- Closes the rear of a robot joint over its electronics. People may brush against it or be touched by it.
- Joint body: 152 outside, 142 inside. Its rim slants, rising by 42 from one side to the other. Heights below are from the rim's lowest point, along the joint's axis.
- Three threaded M3 pillars end at 45.6, on a 130 circle, at 60°, 180° and 300° from the high side.
- A foam ring 3 thick lies on the rim and should be squeezed to 2.
- Leads arch up to 55 near the middle.
- Dusty hall, IP54; knocks from cartons.
- It comes off for service with a hex key.
- 400 a year.

A thin shell with bosses, needed 400 times a year and seen by everyone, suits injection moulding. PC-ABS stands the knocks. The wall is 2.5 thick, and everything is drawn along the joint's axis with 1° of draft, 0.7° on the ribs, so the mould needs no slides even though the edge is slanted.

The edge runs parallel to the rim, 2 mm above it. The three bosses land on the pillars, so the pillars set that gap and the screws can't crush the foam. Each M3×10 head sits in a pocket on a floor 2.5 thick, which leaves 7.5 mm of screw in the pillar. The screws need a sealing ring under the head, or dust and splashes would get in through their holes. Thin ribs, 1.6 at their lower edge, tie the bosses to the skirt.

The top stands at 62. A bevel 20 across and 12 down, with rounded edges, takes away the sharp corner. The middle is dished by 4, and its ceiling at 55.5 just clears the leads. That half millimetre depends on leads being dressed with care.

The model, in CadQuery:

```python
"""Cap 32. Z runs up the joint's axis from 138 below the rim's lowest point; the rim is highest toward +x."""

import math
import cadquery as cq

PILOT_H, CARRIER_T, PLATE_T, SPACER_H, BOARD_T = 3, 8, 6, 3, 1.6
HUB_H = 4
READ_GAP = 1
PILLAR = 3
PILLAR_START = 60
CAP_WALL, BADGE_H, CAP_GAP, DRAFT = 2.5, 0.5, 2, 1
CLEARANCE = {2: 2.4, 2.5: 2.9, 3: 3.4, 4: 4.5, 5: 5.5, 6: 6.6, 8: 9}
HEAD = {2: 3.8, 2.5: 4.5, 3: 5.5, 4: 7, 5: 8.5, 6: 10, 8: 13}  # ISO 4762


class LARGE:
    """One size of joint. The stations along z follow from the sizes."""

    d, top, rim = 152, 200, (138, 180)
    bevel, dish, badge = (20, 12), (4, 14), 15
    brim_z, seal_plate_t = 50, 7
    stack, winding = 30, 7
    brake_h, hub_lift = 22, 2
    post_h, pillar_r = 25, 65

    r = d / 2
    seal_plate_z = brim_z + 0.5
    seal_plate_end = seal_plate_z + seal_plate_t
    stack_z = seal_plate_end + 1.5 + winding
    stack_end = stack_z + stack
    floor_z = stack_end + winding + PILOT_H + 1
    brake_z = floor_z + CARRIER_T
    brake_end = brake_z + brake_h
    hub_z = brake_end + hub_lift
    track_z = hub_z + 2 * HUB_H
    plate_z = track_z + READ_GAP
    plate_end = plate_z + PLATE_T
    board_z = plate_end + SPACER_H
    post_z = board_z + BOARD_T
    boss_z = post_z + post_h
    rise = rim[1] - rim[0]
    rim_plane = cq.Plane(origin=(0, 0, sum(rim) / 2), xDir=(d, 0, rise), normal=(-rise, 0, d))


def tan(angle):
    return math.tan(math.radians(angle))


def outline(corners):
    """A closed sketch through corners (u, v); a third number is a radius."""
    points = [c[:2] for c in corners]
    sketch = cq.Sketch().polygon(points + points[:1])
    for u, v, radius in (c for c in corners if len(c) > 2):
        sketch = sketch.vertices(cq.selectors.NearestToPointSelector((u, v, 0))).fillet(radius).reset()
    return sketch


def at_pillars(s, body):
    """Copies of a body at the three pillars, its x pointing outward."""
    return (
        cq.Workplane("XY", origin=(0, 0, s.boss_z))
        .polarArray(s.pillar_r, PILLAR_START, 360, 3)
        .eachpoint(lambda place: body.val().moved(place), True)
    )


def cap_body(s, wall=0):
    """The cap's outside down past its rim, or with a wall the room inside it."""
    (across, down), low = s.bevel, s.rim[0] - 10
    side = lambda z: s.r - wall - (z - s.rim[0]) * tan(DRAFT)
    shoulder, face = s.top - down - 0.45 * wall, side(s.top) + 0.55 * wall - across
    corners = [(0, low), (side(low), low), (side(shoulder), shoulder, max(0.7 * down - wall, 1))]
    dish, slope = s.top - wall - s.dish[0], s.dish[1]
    if wall:
        corners += [(face - 0.5, s.top - wall, 1.5), (face - 2, s.top - wall), (face - 2 - slope, dish), (0, dish)]
    else:
        badge = [(s.badge + BADGE_H, dish), (s.badge, dish + BADGE_H), (s.badge - 2, dish + BADGE_H), (s.badge - 2 - BADGE_H, dish)]
        corners += [(face, s.top, 3), (face - 3, s.top), (face - 3 - slope, dish), *badge, (0, dish)]
    return (
        cq.Workplane("XZ")
        .placeSketch(outline(corners))
        .revolve(360, (0, 0, 0), (0, 1, 0))
        .rotate((0, 0, 0), (0, 0, 1), 180)
    )


CAP_POCKET_R = HEAD[PILLAR] / 2 + 0.4


def cap_bosses(s):
    """Three screw bosses, each tied to the skirt by a rib"""
    r, high = CAP_POCKET_R + 1.6, s.top - s.boss_z
    half = 0.8 + high * tan(DRAFT) / 1.5
    rib = (
        cq.Workplane("YZ")
        .polyline([(-0.8, 1), (0.8, 1), (half, high), (-half, high)])
        .close()
        .extrude(s.r - s.pillar_r)
    )
    boss = cq.Workplane(obj=cq.Solid.makeCone(r, r + high * tan(DRAFT), high)).union(rib)
    return at_pillars(s, boss)


def cap_pockets(s):
    r, hole, high = CAP_POCKET_R, CLEARANCE[PILLAR] / 2, s.top - s.boss_z + 2
    pocket = (
        cq.Workplane("XZ")
        .polyline([(0, 0), (hole, 0), (hole + 0.05, CAP_WALL), (r, CAP_WALL), (r + high * tan(DRAFT), high), (0, high)])
        .close()
        .revolve(360, (0, 0, 0), (0, 1, 0))
    )
    return at_pillars(s, pocket)


s = LARGE

room = cap_body(s, CAP_WALL).cut(cap_bosses(s))
above_rim = cq.Workplane(s.rim_plane).workplane(offset=CAP_GAP).rect(2 * s.d, 2 * s.d).extrude(s.d)

result = cap_body(s).cut(room).cut(cap_pockets(s)).intersect(above_rim)
```
